A dispenser's work table rides above a fixed cover, and the saddle links it to the guide and belt underneath, moving 300 mm at 500 mm/s with up to 100 N at the table's edge, 75 mm from the centre line. Measured from the rail's seat and the cover's centre line, two ball blocks 48 mm apart stand 22 mm to one side with tops 16 mm up and M3 holes at 20 × 25 mm; the cover's roof starts 23 mm up and ends at 25 mm, its flanks lie 51 to 60 mm out and end 16 mm up, and the bed's walls below end 8 mm up; the table's underside is 28 mm up, with M5 screws at 60 × 133 mm. A 12 mm thick belt jaw hangs 12 mm to the other side with its top 16 mm up, pulley flanges 17.5 mm high stand just past both ends of travel, and 400 saddles are needed a year. The flanges are 23 mm across, with their axes 15 mm to the jaw's side and 213 mm from mid-travel. The jaw hangs on three M3 screws 12 mm apart, and two M3 set screws, 18 mm apart and 6.5 mm up, clamp the belt in it. Each end of the saddle carries a rubber buffer on an M4 stud, 44 mm to the blocks' side and 15.5 mm up; the end toward the home switch also carries the switch's flag on two M3 screws, 3 and 15 mm to the blocks' side and 19 mm up.

The saddle has to pass through the 8 mm slots under the cover's flanks and come up again outside. That is one constant section, so it is extruded in 6063-T6 and cut 90 mm long.

The arms are 6 mm thick and run 1 mm clear above and below. The bridge is also 6 mm thick, 1 mm under the roof. With 100 N at the table's edge, the bridge sees up to 100 × 84.5 mm = 8.5 N m at the inner row of block screws. About 66 mm of its length is left there, which gives some 21 MPa.

The seat for the blocks and the tops of the ears are milled parallel, so the table runs level. Counterbores sink the M3 heads below the bridge's top. A rib beside the belt is tapped for two clamp screws. Each end has a shallow round cut-out over the belt line, which clears the pulley flange when a buffer is squeezed.

The part in CadQuery (millimetres):

```python
"""Saddle. Reaches under both edges of the Y cover to carry the table"""

import math
import cadquery as cq

CLEAR = {3: 3.4, 4: 4.5, 5: 5.5, 6: 6.6, 8: 9}  # ISO 273 clearance holes
COUNTERBORE = {3: 6, 4: 8, 5: 9.5, 6: 11}
RAIL_U, BELT_U = -22, 15
BLOCK_TOP = 16
BLOCK_HOLES, BLOCK_PITCH = (20, 25), 48
CARRIAGE_L = 90
BUFFER_STUD = 10
BELT_PITCH = 3
PULLEY_TEETH = 20
BELT_LAND = 0.4
PITCH_R = PULLEY_TEETH * BELT_PITCH / math.tau
JAW_L = 36
JAW_T = 12
JAW_PITCH = 12
RIB_U, RIB_LOW = (-5, 1), 3
CLAMP_PITCH = JAW_L / 2
CLAMP_W = 6.5
TOOTH_JAW_U = BELT_U - PITCH_R + BELT_LAND + JAW_T / 2
FLAG_H = 6
FLAG_HOLES = (7, 19)
SADDLE_TOP, SADDLE_SEAT, SADDLE_DROP, SADDLE_ARM, SADDLE_EAR = 22, 18.6, (40, 49), (9, 15), (61, 72)
SCALLOP_D, SCALLOP_IN = 20, 4  # in the saddle's ends, to clear the pulleys when a buffer is squeezed
TABLE_LOW = 28
TABLE_SCREWS = (60, 133)
HOME = -1  # the end that has the switch
BUFFER = (-44, 15.5)  # u and w of the buffers on the carriage's ends
SIDES = (-1, 1)


def grid(dx, dy, nx=2, ny=2, at=(0, 0)):
    """A centred rectangular pattern."""
    return [(at[0] + (i - (nx - 1) / 2) * dx, at[1] + (j - (ny - 1) / 2) * dy) for i in range(nx) for j in range(ny)]


def holes(body, plane, origin, points, d, depth):
    return body.copyWorkplane(cq.Workplane(plane, origin=origin)).pushPoints(points).circle(d / 2).cutBlind(depth)


BLOCK_SCREWS = [p for s in SIDES for p in grid(*BLOCK_HOLES, at=(s * BLOCK_PITCH / 2, RAIL_U))]
JAW_SCREWS = grid(JAW_PITCH, 0, 3, 1, (0, TOOTH_JAW_U))
SCALLOPS = grid(CARRIAGE_L + SCALLOP_D - 2 * SCALLOP_IN, 0, 2, 1, (0, BELT_U))


def carriage_features(body, top):
    """Holes for the ball blocks, the belt clamp, the flag and the buffers"""
    body = (
        body.copyWorkplane(cq.Workplane("XY", origin=(0, 0, top)))
        .pushPoints(BLOCK_SCREWS + JAW_SCREWS)
        .cboreHole(CLEAR[3], COUNTERBORE[3], top - SADDLE_SEAT, depth=top - BLOCK_TOP)
    )
    body = holes(body, "XZ", (0, RIB_U[0], 0), grid(CLAMP_PITCH, 0, 2, 1, (0, CLAMP_W)), 3, RIB_U[0] - RIB_U[1])
    flag_screws = [(RAIL_U + u, BLOCK_TOP + FLAG_H / 2) for u in FLAG_HOLES]
    body = holes(body, "YZ", (HOME * CARRIAGE_L / 2, 0, 0), flag_screws, 3, -HOME * 7)
    for side in SIDES:
        body = holes(body, "YZ", (side * CARRIAGE_L / 2, 0, 0), [BUFFER], 4, -side * (BUFFER_STUD + 2))
    return body


saddle_section = [
    (RIB_U[0], RIB_LOW),
    (RIB_U[1], RIB_LOW),
    (RIB_U[1], BLOCK_TOP),
    (SADDLE_DROP[0], BLOCK_TOP),
    (SADDLE_DROP[0], SADDLE_ARM[0]),
    (SADDLE_EAR[1], SADDLE_ARM[0]),
    (SADDLE_EAR[1], TABLE_LOW),
    (SADDLE_EAR[0], TABLE_LOW),
    (SADDLE_EAR[0], SADDLE_ARM[1]),
    (SADDLE_DROP[1], SADDLE_ARM[1]),
    (SADDLE_DROP[1], SADDLE_TOP),
    (-SADDLE_DROP[1], SADDLE_TOP),
    (-SADDLE_DROP[1], SADDLE_ARM[1]),
    (-SADDLE_EAR[0], SADDLE_ARM[1]),
    (-SADDLE_EAR[0], TABLE_LOW),
    (-SADDLE_EAR[1], TABLE_LOW),
    (-SADDLE_EAR[1], SADDLE_ARM[0]),
    (-SADDLE_DROP[0], SADDLE_ARM[0]),
    (-SADDLE_DROP[0], BLOCK_TOP),
    (RIB_U[0], BLOCK_TOP),
]

saddle = cq.Workplane("YZ", origin=(-CARRIAGE_L / 2, 0, 0)).polyline(saddle_section).close().extrude(CARRIAGE_L)
saddle = carriage_features(saddle, SADDLE_TOP)
saddle = holes(saddle, "XY", (0, 0, BLOCK_TOP), SCALLOPS, SCALLOP_D, SADDLE_TOP - BLOCK_TOP)
saddle = holes(saddle, "XY", (0, 0, TABLE_LOW), grid(*TABLE_SCREWS), 5, -12)

result = saddle
```
